- Protects one 5 mm sensor lead along the top of a crane's lifting beam, where swinging cages and boots could catch it.
- Sits on four steel posts, centred at 0, 1,120, 2,240 and 3,360 mm. Each top is 25.4 mm long and 19 mm wide. The posts are welded to the beam.
- The lead must be covered for at least 70 mm beyond both end posts.
- Each end takes a push-in rubber grommet made for a 9.5 mm hole.
- No load but its own weight and an occasional knock.
- Twelve a year. Cement dust; painted steel all around.

A plain length of round tube is enough: it closes the lead in all round and needs no cover or clips. I take 12.7 mm tube with a 1.6 mm wall, because its 9.5 mm bore is the hole that the grommet wants. The 5 mm lead then pulls through easily.

S235 welds straight to the post tops, so there are no clamps to work loose, and it is painted with the beam. The 19 mm wide tops leave about 3 mm each side of the tube for the weld.

The tube is 3,550 mm long. It overhangs the end posts by 87 and 77 mm, which covers the lead as far as the brief asks. Sawing to length is the only forming step; there are no holes or bends.

The model, in build123d:

```python
"""Sensor conduit, along x from its end, which lies 100 mm before the middle of the first post."""

from collections import namedtuple
from math import radians, tan
from build123d import *

ON_BASE = (Align.CENTER, Align.CENTER, Align.MIN)
Section = namedtuple("Section", "kind w h wall r", defaults=(0, 0, 0))
Cut = namedtuple("Cut", "section length start end holes", defaults=(0, 0, ()))  # start, end: slant of the saw cuts
PITCHES = {5: 0.8, 6: 1, 8: 1.25, 10: 1.5, 12: 1.75, 16: 2, 20: 2.5}  # ISO 261 coarse threads
CONDUIT = Section("tube", 12.7, 12.7, 1.6)
CONDUIT_LENGTH = 3550
SENSOR_CONDUIT = Cut(CONDUIT, CONDUIT_LENGTH)


def drill(holes):
    """Cuts holes in the part being built. A blind thread has its core drilled three pitches deeper."""
    for hole in holes:
        with Locations(Plane(Vector(hole.at) - Vector(hole.along), z_dir=hole.along)):
            Cylinder(hole.d / 2, hole.depth + (1 if hole.blind else 3), align=ON_BASE, mode=Mode.SUBTRACT)
            if hole.blind:
                Cylinder((hole.d - PITCHES[hole.d]) / 2, hole.depth + 1 + 3 * PITCHES[hole.d], align=ON_BASE, mode=Mode.SUBTRACT)


def section_sketch(section, plane):
    with BuildSketch(plane) as sketch:
        if section.kind == "round":
            Circle(section.w / 2)
        elif section.kind == "tube":
            Circle(section.w / 2)
            Circle(section.w / 2 - section.wall, mode=Mode.SUBTRACT)
        elif section.kind == "rect":
            Rectangle(section.w, section.h)
        elif section.kind == "channel":  # its back lies on the axis
            Rectangle(section.w, section.h, align=(Align.CENTER, Align.MIN))
            with Locations((0, section.wall)):
                Rectangle(section.w - 2 * section.wall, section.h, align=(Align.CENTER, Align.MIN), mode=Mode.SUBTRACT)
        else:
            RectangleRounded(section.w, section.h, section.r)
            RectangleRounded(section.w - 2 * section.wall, section.h - 2 * section.wall, section.r - section.wall, mode=Mode.SUBTRACT)
    return sketch.sketch


cut = SENSOR_CONDUIT

over = 2 * cut.section.h
with BuildPart() as part:
    extrude(section_sketch(cut.section, Plane.YZ.offset(-over)), cut.length + 2 * over)
    split(bisect_by=Plane((0, 0, 0), z_dir=(1, 0, -tan(radians(cut.start)))), keep=Keep.TOP)
    split(bisect_by=Plane((cut.length, 0, 0), z_dir=(1, 0, -tan(radians(cut.end)))), keep=Keep.BOTTOM)
    drill(cut.holes)

result = part.part
```
